This gear brings the drive from a plug-in motor unit into a toy robot. Its axis is z; the origin is where it crosses the axis of the crown wheel, at 90°.

- Crown wheel: 48 teeth, module 0.8, 20° pressure angle, profile shift −0.3, face 5 mm, cone distance 19.8 mm; to be driven at 4 to 1
- Front bearing: hole Ø12.2 from z 20.2 to 22.6; the teeth must pass through it at assembly
- Rear bearing: hole Ø12.2 from z 25.5 to 27.5
- End thrust: taken between the walls at z 22.6 and 25.5; a fixed ring, Ø17.2 inside, surrounds this space from z 22.6 to 25.3
- Motor's nose: square socket, flared at 45° to 9.6 mm at its mouth at z 28, 8.45 mm behind the flare, 8.2 mm at its floor, 10.6 mm deep; plugged in by a child
- Torque 0.06 N m at most, 117 rpm, both ways, greased
- 60,000 a year

Four to one against 48 teeth gives 12. So few teeth would be undercut, so the profile is shifted by +0.3, matching the wheel's −0.3. The tips then measure 11.6 mm, and the toothed end still passes the 12.2 mm bearing.

The part is injection moulded in acetal, which runs well on greased plastic. At a mean radius of 4.2 mm, 0.06 N m makes 14 N on the teeth, about 14 MPa at the root with a mean module of 0.7 and a Lewis factor of 0.3.

The journal is 12 mm. A 16 mm collar between the two walls takes thrust both ways, with 0.2 mm of play at each side. Behind it a square post, 8.1 mm at its foot and tapering by its draft, reaches z 38 and stops 0.6 mm short of the socket's floor. Its end is chamfered so that it finds the socket. A bore from behind and a short one in the toothed end keep the thick body from sinking.

The part in CadQuery (millimetres):

```python
"""Input pinion."""

from math import acos, atan2, cos, degrees, hypot, pi, radians, sin, tan
import cadquery as cq

WALL = 2
CORE_DRAFT = 0.6  # bores, bosses and ribs, degrees
END_PLAY = 0.2
DOCK_FLOOR = 27.5
MODULE, BACKLASH, SHIFT = 0.8, 0.17, 0.3  # backlash and shift as shares of the module
BEVEL_ADDENDUM = 1
INPUT_TEETH = 12
CROWN_TEETH = 48
CROWN_FACE = 5
INPUT_D = 12
SQUARE = 8
SQUARE_LENGTH = 10
FRAME_DEPTH = 22.6
UNIT_Y = 42
NOSE_OUT = 14


def lean(height, angle=CORE_DRAFT):
    """How far a drafted face leans over that height."""
    return abs(height) * tan(radians(angle))


def polar(radius, angle):
    return radius * cos(radians(angle)), radius * sin(radians(angle))


def turned(*points):
    """A solid of revolution about Z; the points are radius and height."""
    return cq.Workplane("XZ").polyline(points).close().revolve(360, (0, 0, 0), (0, 1, 0))


def pin(diameter, tip, root, angle=CORE_DRAFT):
    """A boss or core pin on Z: that diameter at height tip, growing by its draft toward height root."""
    small, large = diameter / 2, diameter / 2 + lean(root - tip, angle)
    radii = (small, large) if tip < root else (large, small)
    return cq.Solid.makeCone(*radii, abs(root - tip), cq.Vector(0, 0, min(tip, root)), cq.Vector(0, 0, 1))


PRESSURE_ANGLE = radians(20)


def flank(module, teeth, shift, addendum):
    """Radius and half the tooth's angle, at the root and at three places up the involute."""
    pitch = module * teeth / 2
    base, root, tip = pitch * cos(PRESSURE_ANGLE), pitch + module * (shift - 1.25), pitch + module * (shift + addendum)
    involute = lambda angle: tan(angle) - angle
    at_base = (pi / 2 + 2 * shift * tan(PRESSURE_ANGLE) - BACKLASH / 2) / teeth + involute(PRESSURE_ANGLE)
    start = max(base, root + module / 5)
    rows = [(r, degrees(at_base - involute(acos(min(base / r, 1))))) for r in (start, (start + tip) / 2, tip)]
    return [(root, rows[0][1] * (1 + 0.1 * (start - root) / module)), *rows]


def bevel(teeth, mate, shift):
    """Cone angle, cone distance, and radius and height of the tips at the outer end, for a bevel gear whose apex is the origin."""
    cone, distance = atan2(teeth, mate), MODULE * hypot(teeth, mate) / 2
    addendum = MODULE * (shift + BEVEL_ADDENDUM)
    return cone, distance, distance * sin(cone) + addendum * cos(cone), distance * cos(cone) - addendum * sin(cone)


def bevel_gap(teeth, mate, shift, face):
    """The gap between two bevel teeth, on +X: the involute of the back cone, drawn toward the apex."""
    cone, distance, _, _ = bevel(teeth, mate, shift)
    virtual, line = teeth / cos(cone), cq.Vector(sin(cone), 0, cos(cone))
    rows = flank(MODULE, virtual, shift, BEVEL_ADDENDUM)
    rows.append((rows[-1][0] + MODULE / 3, rows[-1][1] * 0.6))

    def outline(size):
        points = [
            [
                cq.Vector(*polar(r * cos(cone), side * (180 / virtual - half) / cos(cone)), distance / cos(cone) - r * sin(cone))
                for r, half in rows
            ]
            for side in (1, -1)
        ]
        a, b = ([point * (size / point.dot(line)) for point in side] for side in points)
        return cq.Wire.assembleEdges([
            cq.Edge.makeLine(b[0], a[0]),
            cq.Edge.makeLine(a[0], a[1]),
            cq.Edge.makeThreePointArc(*a[1:4]),
            cq.Edge.makeLine(a[3], a[4]),
            cq.Edge.makeLine(a[4], b[4]),
            cq.Edge.makeLine(b[4], b[3]),
            cq.Edge.makeThreePointArc(*b[3:0:-1]),
            cq.Edge.makeLine(b[1], b[0]),
        ])

    return cq.Workplane(obj=cq.Solid.makeLoft([outline(distance - face - 1.5), outline(distance + 2.5)], True))


def make_input_pinion():
    _, distance, tip_r, tip_z = bevel(INPUT_TEETH, CROWN_TEETH, SHIFT)
    inner, back = 1 - CROWN_FACE / distance, distance + 0.1
    collar, r = (FRAME_DEPTH + END_PLAY, DOCK_FLOOR - WALL - END_PLAY), INPUT_D / 2
    end = UNIT_Y - NOSE_OUT + SQUARE_LENGTH

    pinion = turned((0, tip_z * inner), (tip_r * inner, tip_z * inner), (tip_r, tip_z), (tip_r, back), (0, back))
    gap = bevel_gap(INPUT_TEETH, CROWN_TEETH, SHIFT, CROWN_FACE)
    for i in range(INPUT_TEETH):
        pinion = pinion.cut(gap.rotate((0, 0, 0), (0, 0, 1), (i + 0.5) * 360 / INPUT_TEETH))

    shaft = turned(
        (0, back), (r - 0.1, back), (r, back + 0.3),
        (r, collar[0]), (r + 2, collar[0]), (r + 2, collar[1]), (r, collar[1]),
        (r, DOCK_FLOOR - 0.1), (r - 0.3, DOCK_FLOOR + END_PLAY), (0, DOCK_FLOOR + END_PLAY),
    )
    square = (
        cq.Workplane("XY", origin=(0, 0, DOCK_FLOOR))
        .placeSketch(cq.Sketch().rect(SQUARE + 0.1, SQUARE + 0.1).vertices().fillet(1))
        .extrude(end - DOCK_FLOOR, taper=CORE_DRAFT)
        .faces(">Z").edges().chamfer(0.6)
    )
    return (
        pinion.union(shaft)
        .union(square)
        .cut(cq.Workplane(obj=pin(4.6, back + 0.6, end)))
        .cut(cq.Workplane(obj=pin(2, tip_z * inner + 4, tip_z * inner)))
    )


result = make_input_pinion()
```
